- Holds the emitter of an electron gun at up to 30 kV inside an earthed steel flange, and is part of the vacuum wall.
- Datum: the flange's lower face on the beam's axis; mm.
- Flange side: a thin Kovar sleeve, bore 44.0, from 22 below to 8 above. The flange closes in to 30 across at 8 above.
- Cable plug from above: a rubber cone, 26 across at 45 below, widening to 29.4 at 8 above, pressed in 1 beyond first contact, without air gaps.
- Four 1.5 mm conductors, from 65 to 41 below: two at ±3 on one line, two at ±10.5 across it.
- Extraction anode from below: titanium cup, bore 36.06, rim ending 52 below; three M3 set screws at 55.5 below, tips 17 from the axis. It may stand at 30 kV and must stay centred.
- Vacuum of 2 × 10⁻⁷ Pa below, air above; bakes at 150 °C.
- 60 a year.

Alumina insulates 30 kV, gives off little gas and stands the bake. The body is pressed, turned while still soft and fired; the braze land, the anode's seat and the plug's well are ground afterwards. Firing leaves about ±1%, or ±0.3 on the well's diameter, but pressing the cone in by 1 takes up only 3.4 ÷ 53 = 0.06. An unground well could leave air round the cone at 30 kV, so it is ground to ±0.02 on the diameter.

Outside, 30 of bare ceramic separates the anode's rim from the earthed sleeve: 30 kV ÷ 30 mm = 1 kV/mm. Inside, a tapered well fits the plug's cone. The wall is nowhere under 5.8, and the floor is 15 thick, which gives the four conductors long brazed holes of 1.6.

The braze land is 43.9 across and 8 high, metallised. Above it the body shrinks to 41, so the sleeve stands free for 14 up to the flange and can yield as the joint cools.

The anode's seat is 36 across and ends in a shoulder at 52 below, which sets the anode's height. A groove 3.1 wide and 34 across takes the screw tips and keeps the anode from dropping. It lies beside the solid floor, where it does not thin the well's wall.

CAD program (OpenSCAD, mm):

```openscad
// Gun insulator. Alumina: stands off 30 kV, and takes the cone of the cable's plug in its well.

$fn = 96;

GUN_FLANGE_Z = 1500;
TIP_Z = 1428;
INSULATOR_D = 43.9;
ANODE_SEAT = 36;
ANODE_SEAT_Z = [-60, -52];
ANODE_GROOVE = 34;  // the tips of the anode's set screws hang in it
ANODE_GROOVE_Z = -55.5;
SLEEVE_Z = [-22, 8];
BRAZE_LAND = 8;
PLUG_CONE = [-45, 26, 29.4];  // floor and diameters of the insulator's well
EMITTER_POST_PLACES = [[-3, 0], [3, 0]];
HEATER_POST_PLACES = [[0, -10.5], [0, 10.5]];
GUN_POSTS = concat(EMITTER_POST_PLACES, HEATER_POST_PLACES);

BODY_D = 41;
GROOVE_HALF = 1.55;
POST_BORE = 1.6;
POST_BORE_H = 24;

module body() {
    low = ANODE_GROOVE_Z - GROOVE_HALF;
    high = ANODE_GROOVE_Z + GROOVE_HALF;
    land_top = SLEEVE_Z[0] + BRAZE_LAND;
    top = SLEEVE_Z[1] - 2;

    rotate_extrude()
        polygon([
            [0, ANODE_SEAT_Z[0]],
            [ANODE_SEAT / 2, ANODE_SEAT_Z[0]],
            [ANODE_SEAT / 2, low],
            [ANODE_GROOVE / 2, low],
            [ANODE_GROOVE / 2, high],
            [ANODE_SEAT / 2, high],
            [ANODE_SEAT / 2, ANODE_SEAT_Z[1]],
            [BODY_D / 2, ANODE_SEAT_Z[1]],
            [BODY_D / 2, SLEEVE_Z[0]],
            [INSULATOR_D / 2, SLEEVE_Z[0]],
            [INSULATOR_D / 2, land_top],
            [BODY_D / 2, land_top],
            [BODY_D / 2, top],
            [0, top]
        ]);
}

module plug_well() {
    translate([0, 0, PLUG_CONE[0]])
        cylinder(h = SLEEVE_Z[1] - PLUG_CONE[0], d1 = PLUG_CONE[1], d2 = PLUG_CONE[2]);
}

module post_bores() {
    for (place = GUN_POSTS)
        translate([place[0], place[1], TIP_Z + 7 - GUN_FLANGE_Z])
            cylinder(h = POST_BORE_H, d = POST_BORE);
}

difference() {
    body();
    plug_well();
    post_bores();
}
```
